Children reverse a solar toy by swapping two wires at its head. Each wire ends in a ring terminal, and this part keeps the ring in place. It also clamps the two halves of the head together. Datum: the head's side face; the axis is common to all.
- Outward: a round stub, 6.05 mm in diameter and 2.4 mm long, split across into two halves that belong to the two halves of the head.
- Inward: a passage 2.5 mm in diameter.
- Ring terminal from 3.6 to 4.0 mm deep, hole 3 mm.
- Behind it a coil spring, 3.7 mm inside, from 4.0 to 10.5 mm. It presses the ring outward. The part should keep ring and spring in line.
- Pushed on and pulled off by fingers, at most 15 N.
- It must not touch the head's side face.
- 400,000 a year.

One push must do two jobs, so the part is a cap with a long pin in its middle.

The cap's seat is 6.04 mm across on a 6.05 mm stub. The grip closes the head's halves, but once they meet the split gives no more, and the stub is as stiff as a whole one. With a 6.0 mm seat the cap misses the 15 N: 0.05 mm of squeeze over 1.6 mm of full contact, with ABS at 2200 MPa, presses with about 4 MPa, and at a friction of 0.2 to 0.3 it takes 25 to 37 N to pull off. The 6.04 mm seat leaves 0.01 mm of squeeze and 5 to 7 N. Each further 0.01 mm adds as much, so the 15 N allows 0.02 mm at most. Mouldings can stray as far, so the first ones must be tried on their stubs, and the seat's core is an insert that can be changed to suit. The seat is 2.3 mm deep and the stub 2.4 mm long. The cap bottoms on the stub's end, or stops 0.1 mm short of it, and its rim stays clear of the head.

The pin is 2.4 mm at its root and tapers slightly for release. It ends 7.5 mm inside the head, so it passes through the ring and 3.5 mm into the spring, and keeps the two in line. A chamfered tip finds the ring's hole.

The cap is 8.4 mm across and 4 mm high, enough to hold, with two crossed slots in its face. ABS is stiff enough for the seat to keep its grip. All features lie along one axis, so a plain two-part tool makes it.

CAD program (FreeCAD, mm):

```python
"""Knob. Its rim is on z = 0, 0.2 mm outside the head's side face, and +z points outward.

HEAD_X and the other sizes in _X are measured from the middle of the head.
"""

from math import radians, tan
import FreeCAD as App
import Part
from FreeCAD import Vector

GAP = 0.2
DRAFT = 1
LEAD_IN = 0.3
HEAD_X = 18.5
KNOB_D = 8.4
KNOB_END_X = 22.7
KNOB_STUB_D = 6.05
KNOB_TIGHT = 0.01  # on the diameter; the stub's halves meet and give no more, so 0.02 is the most that fingers can pull off
KNOB_STUB_X = 20.9
KNOB_PIN_D = 2.4
KNOB_PIN_X = 11


def slope(length, angle=DRAFT):
    return length * tan(radians(angle))


def oblong(x0, x1, y0, y1, z):
    return Part.makePolygon([Vector(x0, y0, z), Vector(x1, y0, z), Vector(x1, y1, z), Vector(x0, y1, z), Vector(x0, y0, z)])


def peg(d, z0, z1, draft, lead):
    """A round post from z0 down to z1, with draft and a chamfer at its tip."""
    down, tip = Vector(0, 0, -1), d / 2 - slope(z0 - z1, draft)
    post = Part.makeCone(d / 2, tip, z0 - z1 - lead, Vector(0, 0, z0), down)
    end = Part.makeCone(tip, tip - lead, lead, Vector(0, 0, z1 + lead), down)
    return post.fuse(end)


def bore(d, z0, z1):
    """A hole from its chamfered mouth at z0 up to z1."""
    mouth = Part.makeCone(d / 2 + LEAD_IN, d / 2, LEAD_IN, Vector(0, 0, z0))
    return mouth.fuse(Part.makeCylinder(d / 2, z1 - z0 - LEAD_IN, Vector(0, 0, z0 + LEAD_IN)))


start = HEAD_X + GAP
length, floor, r = KNOB_END_X - start, KNOB_STUB_X + 0.1 - start, KNOB_D / 2

side = Part.makeCone(r, r - slope(length), length - 1.2)
end = Part.makeCone(r - slope(length), r - 0.9, 1.2, Vector(0, 0, length - 1.2))
knob = side.fuse(end)
knob = knob.cut(bore(KNOB_STUB_D - KNOB_TIGHT, 0, floor))
knob = knob.fuse(peg(KNOB_PIN_D, floor, KNOB_PIN_X - start, 0.5, LEAD_IN)).removeSplitter()

inset = slope(0.7, 3)
slot = Part.makeLoft([
    oblong(-r, r, -0.55, 0.55, length),
    oblong(-r + inset, r - inset, -0.55 + inset, 0.55 - inset, length - 0.7),
], True, True)
for angle in (0, 90):
    knob = knob.cut(slot.rotated(Vector(0, 0, 0), Vector(0, 0, 1), angle))

result = knob.removeSplitter()
Part.show(result)
```
